One leg of a spray drone's landing gear, 600 a year (two per machine). Datum: ground level under the machine's centre, z up.

The top goes into a vertical socket at x = 99, y = 171.5. The socket's bore is 18.1 mm, its shoulder is at z = 492 and its mouth at z = 460.5. A 4 mm keeper bolt crosses it at z = 482, pointing at the machine's axis. The foot end lies along y, at x = 335, z = 16, and stops at y = 256; a joiner to the skid enters it by 24 mm. On the way down, a clamp with an 18 mm bore grips the leg round (204.8, 264, 250) and needs it straight for 24 mm each way.

A hard landing puts 370 N upward on a rubber foot at y = 255. Rinsed daily, and stood on rough ground.

Socket and clamp ask for 18 mm outside all the way, so the leg is one length of tube, bent twice as 6061-T4, then aged to T6 and anodised. The bends stretch its outside by 9/60, or 15%; T6 breaks at about 12%, so it mustn't be bent in that temper.

The foot is 236 mm and 84 mm to the side of the socket, a lever of 250 mm. 370 N gives 92.5 N·m at the socket's mouth. With a 3 mm wall the section modulus is 460 mm³ and the stress 201 MPa, against about 276 at yield for 6061-T6. A 2 mm wall would see 255 MPa, too close.

Both bends have a radius of 60 mm, over three diameters. The upper one turns 36° and begins at z = 460, just below the socket, so the tube is straight wherever it is gripped. The lower turns 113° and leaves 31 mm straight for the joiner.

The only hole is 4.5 mm for the keeper bolt. It lies 10 mm below the top, well inside the socket, away from the greatest bending.

CAD program (CadQuery, mm):

```python
"""Leg A."""

import math
import cadquery as cq

CLEAR = {3: 3.4, 4: 4.5, 5: 5.5, 6: 6.6}
LEG_D = 18
LEG_WALL = 3
LEG_R = 198
LEG_BEND = 60
LEG_TOP = 492
KNEE_Z = 440
SKID_X, SKID_Z, SKID_CORNER_Y, SKID_HALF = 335, 16, 378, 254
LEG_BOLT_Z = 482
JOINER_RING = 2


def sin(degrees):
    return math.sin(math.radians(degrees))


def cos(degrees):
    return math.cos(math.radians(degrees))


def polar(r, angle):
    return r * cos(angle), r * sin(angle)


def rod(start, direction, d, length):
    return cq.Workplane(cq.Plane(origin=start, normal=direction)).circle(d / 2).extrude(length)


LEG_XY = polar(LEG_R, 60)
KNEE, HEEL = cq.Vector(*LEG_XY, KNEE_Z), cq.Vector(SKID_X, SKID_CORNER_Y, SKID_Z)


def in_corner(v, sx, sy):
    return cq.Vector(sx * v.x, sy * v.y, v.z)


def leg_points(hand):
    return [in_corner(p, hand, 1) for p in (cq.Vector(*LEG_XY, LEG_TOP), KNEE, HEEL, cq.Vector(SKID_X, SKID_HALF + JOINER_RING, SKID_Z))]


def leg_hole(hand):
    """Where the socket's bolt enters a leg, its direction, size and depth. The leg has no other hole."""
    out = cq.Vector(hand * cos(60), sin(60), 0)
    return cq.Vector(hand * LEG_XY[0], LEG_XY[1], LEG_BOLT_Z) + out * (LEG_D / 2), out * -1, CLEAR[4], LEG_D + 2


hand = 1

points = leg_points(hand)
reach = [LEG_BEND * math.tan((b - a).getAngle(c - b) / 2) for a, b, c in zip(points, points[1:], points[2:])]
edges = []
here = points[0]
for corner, after, t in zip(points[1:], points[2:], reach):
    heading = (corner - here).normalized()
    start, end = corner - heading * t, corner + (after - corner).normalized() * t
    edges.append(cq.Edge.makeLine(here, start))
    edges.append(cq.Edge.makeTangentArc(start, heading, end))
    here = end
edges.append(cq.Edge.makeLine(here, points[-1]))
path = cq.Wire.assembleEdges(edges)

leg = (
    cq.Workplane(cq.Plane(origin=points[0], xDir=(1, 0, 0), normal=(0, 0, -1)))
    .circle(LEG_D / 2)
    .circle(LEG_D / 2 - LEG_WALL)
    .sweep(path)
)
start, direction, d, depth = leg_hole(hand)

result = leg.cut(rod(start - direction, direction, d, depth))
```
